Each jaw of a gripper carries a rack that meshes with a fixed pinion, module 2 with 20 teeth at 20 degrees, and travels 150 mm past it. Lengths run from the pinion's axis with the jaw open, and heights from the jaw's seat: the seat begins at 166 mm and has, on a line 25 mm out from the axis, 5 mm dowels standing 8 mm up at 178 and 270 mm and holes for M6 screws from below at 196, 224 and 252 mm; the pinion's teeth lie between heights 2 and 25 mm. A fixed guide 32.3 mm out from the pinion's axis backs the rack, and the opposite jaw's plate, level with the seat, passes under its free end. A jam puts 4,710 N on the teeth, in sand and without grease.

The teeth must reach from the pinion back over the jaw's whole travel, so the bar runs from −19 to 280 mm, with 30 tooth gaps up to about 163 mm. It is 42CrMo4 flat bar, 14 x 25 mm. The teeth are cut and then induction hardened to 52 HRC, because they run dry in sand. The heel stays soft.

The 14 mm width reaches from the tooth tips to 0.3 mm short of the guide. The free end relies on that guide: 178 mm from the first dowel, the teeth's side thrust of 1,715 N would bend it up to 9 mm out of mesh.

The toothed length is relieved by 2 mm underneath, so that it clears the opposite jaw. The thrust goes through two dowels at 4,710 / 2 / 19.6 = 120 MPa in shear. Three M6 threads, 15 mm deep, hold the rack down.

CAD program (CadQuery, mm):

```python
"""Rack. Its origin lies on the pinion's axis with the jaw open; the toothed part is relieved to pass over the other jaw."""

import math
import cadquery as cq

PITCH = {4: 0.7, 5: 0.8, 6: 1, 8: 1.25, 10: 1.5, 12: 1.75, 16: 2}
TAP_DRILL = {4: 3.3, 5: 4.2, 6: 5, 8: 6.8, 16: 14}
DRILL_POINT = 140
LEAD_IN = 0.5
DOWEL_D = 5
DOWEL_L = 16
DOWEL_FREE = DOWEL_D + 0.02  # reamed to slip over a dowel
MODULE, TEETH, PRESSURE_ANGLE, BACKLASH = 2, 20, 20, 0.1
PITCH_R, TOOTH_PITCH = MODULE * TEETH / 2, MODULE * math.pi
RACK_START, RACK_HEEL, RACK_END, RACK_GAPS = -19, 168, 280, range(-3, 27)
RACK_W, RACK_H, RACK_RELIEF = 14, 25, 2
RACK_TIP = PITCH_R - MODULE
RACK_Y = RACK_TIP + RACK_W / 2
RACK_SCREWS, RACK_DOWELS, RACK_THREAD = (196, 224, 252), (178, 270), 15


def drilled(d, depth, mouth):
    """A drilled hole going up from z = 0, below whose drilled wall lies the (radius, z) profile mouth."""
    point = d / 2 / math.tan(math.radians(DRILL_POINT / 2))
    profile = [(0, 0), *mouth, (d / 2, mouth[-1][1]), (d / 2, depth), (0, depth + point)]
    return cq.Workplane("XZ").polyline(profile).close().revolve(360, (0, 0), (0, 1))


def dowelled(depth, d):
    """A blind reamed hole, drilled a little deeper than the dowel goes."""
    mouth = [(d / 2 + LEAD_IN, 0), (d / 2, LEAD_IN), (d / 2, depth + 1)]
    return drilled(DOWEL_D - 0.2, depth + 2, mouth)


def tapped(size, depth):
    mouth = [(size / 2, 0), (size / 2, depth)]
    return drilled(TAP_DRILL[size], depth + 2 * PITCH[size], mouth)


slope, depth = math.tan(math.radians(PRESSURE_ANGLE)), 1.25 * MODULE
half = TOOTH_PITCH / 4 + BACKLASH / 2
gap = [
    (-half - MODULE * slope, -MODULE),
    (half + MODULE * slope, -MODULE),
    (half - depth * slope, depth),
    (-half + depth * slope, depth),
    (-half - MODULE * slope, -MODULE),
]
gaps = cq.Sketch().push([(k * TOOTH_PITCH, PITCH_R) for k in RACK_GAPS]).polygon(gap)

corner = cq.Workplane("XY", origin=(RACK_START, RACK_TIP, 0))
rack = (
    corner.box(RACK_END - RACK_START, RACK_W, RACK_H, centered=False)
    .cut(corner.box(RACK_HEEL - RACK_START, RACK_W, RACK_RELIEF, centered=False))
    .cut(cq.Workplane("XY").placeSketch(gaps).extrude(RACK_H))
)
for x in RACK_SCREWS:
    rack = rack.cut(tapped(6, RACK_THREAD).translate((x, RACK_Y, 0)))
for x in RACK_DOWELS:
    rack = rack.cut(dowelled(DOWEL_L / 2, DOWEL_FREE).translate((x, RACK_Y, 0)))

result = rack
```
